Under a 38.4 kg benchtop spectrophotometer, 600 a year, this tray closes the case from below and passes the weight from a flat chassis pan (x ±275, y -228 to 258 mm) to four 30 mm rubber feet, clamped by M4 screws at x ±235, y -150 and 238. With x to the right and y to the rear of the case's centre, and z up from the pan's underside, it also meets the chassis's rear ledge at z = 42, and M4 screws from below join it to five lugs of the front skins at z = 42: (7, -275.5), (294, -232), (-23, -275.5), (-296, -210) and (-296, -45). A 16 mm mains push switch faces right at y = -207, z = 18, and the tray's upper edge has to fit inside skins whose inner faces lie at x ±302 and, on the centreline, y = -280, and inside the rear cover, whose inner face lies at y = 281.8.

A tray about 600 mm wide, lightly loaded and needed 600 times a year, suits vacuum forming: one raised tool, then a router to trim the edge. The sheet is ABS V0, because a mains switch sits in it.

The floor works in compression between pan and feet. Even if two diagonal feet carry everything, 38.4 x 9.81 / 2 = 188 N on 683 mm2 is 0.28 MPa, so 3 mm is ample. The walls lean 3 degrees to release from the tool, and the bottom edges are rounded 6 mm outside.

The walls stand back under a flat brim, 8.5 mm wide at the front and 12.5 mm at the sides, which leaves room below it for 7 mm screw heads. The brim ends 0.5 mm short of the skins and 2.3 mm short of the rear cover. Its five 5 mm holes let the M4 screws take up 0.5 mm of error in any direction. The switch's 16.5 mm hole is square to the leaning wall.

CAD program (FreeCAD, mm):

```python
"""Plinth. z = 0 is the table under the feet; the pan's underside, the brief's datum, lies at z = 21."""

import math
import FreeCAD as App
import Part
from FreeCAD import Vector

HALF_W = 305
HALF_D = 283
HEM = 60
BOW = 1800
CORNER = 35
GAP = 0.5
WALL = 3
FRONT_LUGS = [(7, -275.5), (294, -232)]
SIDE_LUGS = [(-23, -275.5), (-296, -210), (-296, -45)]
PLINTH_W, PLINTH_FRONT, PLINTH_REAR, PLINTH_LOW, PLINTH_DRAFT = 289, 271, 267, 18, 3
SWITCH_Y, SWITCH_Z = -207, 39
SWITCH_AT = Vector(PLINTH_W - (HEM - SWITCH_Z) * math.tan(math.radians(PLINTH_DRAFT)), SWITCH_Y, SWITCH_Z)
SWITCH_WAY = Vector(math.cos(math.radians(PLINTH_DRAFT)), 0, -math.sin(math.radians(PLINTH_DRAFT)))
PAN, BRIM = PLINTH_LOW + WALL, HEM + WALL
FEET = [(x, y) for x in (-235, 235) for y in (-150, 238)]
Z = Vector(0, 0, 1)


def holes(shape, points, way, d, depth):
    return shape.cut([Part.makeCylinder(d / 2, depth, p, way) for p in points])


def level(points, z):
    return [Vector(x, y, z) for x, y in points]


def plan(inset, rear, z, back, front=None, corner=None):
    """The case's plan, drawn in by inset (at the front by front): straight sides, a bowed front, round corners."""
    side, radius = HALF_W - inset, BOW - (inset if front is None else front)
    corner = corner or CORNER - inset
    bow_y = BOW - HALF_D
    # centre of the right front corner, and the angle at which it meets the bow
    cx = side - corner
    cy = bow_y - math.sqrt((radius - corner)**2 - cx**2)
    right = 360 + math.degrees(math.atan2(cy - bow_y, cx))
    left = 540 - right
    return Part.Wire([
        Part.makeCircle(radius, Vector(0, bow_y, z), Z, left, right),
        Part.makeCircle(corner, Vector(cx, cy, z), Z, right, 360),
        Part.makeLine(Vector(side, cy, z), Vector(side, rear - back, z)),
        Part.makeCircle(back, Vector(side - back, rear - back, z), Z, 0, 90),
        Part.makeLine(Vector(side - back, rear, z), Vector(back - side, rear, z)),
        Part.makeCircle(back, Vector(back - side, rear - back, z), Z, 90, 180),
        Part.makeLine(Vector(-side, rear - back, z), Vector(-side, cy, z)),
        Part.makeCircle(corner, Vector(-cx, cy, z), Z, 180, left),
    ])


def plinth_plan(inset, z):
    return plan(HALF_W - PLINTH_W + inset, PLINTH_REAR - inset, z, front=HALF_D - PLINTH_FRONT + inset, corner=30 - inset, back=14 - inset)


def plinth_body(inset, low, high):
    taper = (HEM - low) * math.tan(math.radians(PLINTH_DRAFT))
    body = Part.makeLoft([plinth_plan(inset + taper, low), plinth_plan(inset, HEM)], True, True)
    body = body.makeFillet(2 * WALL - inset, [e for e in body.Edges if abs(e.CenterOfMass.z - low) < 0.01])
    top = Part.Face(plinth_plan(inset, HEM)).extrude(Z * (high - HEM))
    return body.fuse(top).removeSplitter()


def brim_plan():
    return plan(WALL + GAP, HALF_D - WALL - GAP, HEM, back=8)


p = plinth_body(0, PLINTH_LOW, BRIM)
p = p.fuse(Part.Face(brim_plan()).extrude(Z * WALL)).removeSplitter()
p = p.cut(plinth_body(WALL, PAN, BRIM)).removeSplitter()

top = max(p.Faces, key=lambda f: f.CenterOfMass.z)
inner = [w for w in top.Wires if not w.isSame(top.OuterWire)][0]
p = p.makeFillet(2.5, inner.Edges)

p = holes(p, level(FRONT_LUGS + SIDE_LUGS, HEM), Z, 5, WALL)
p = holes(p, level(FEET, PLINTH_LOW), Z, 5.5, WALL)
p = holes(p, [SWITCH_AT + SWITCH_WAY], SWITCH_WAY * -1, 16.5, 6)

result = p
Part.show(result)
```
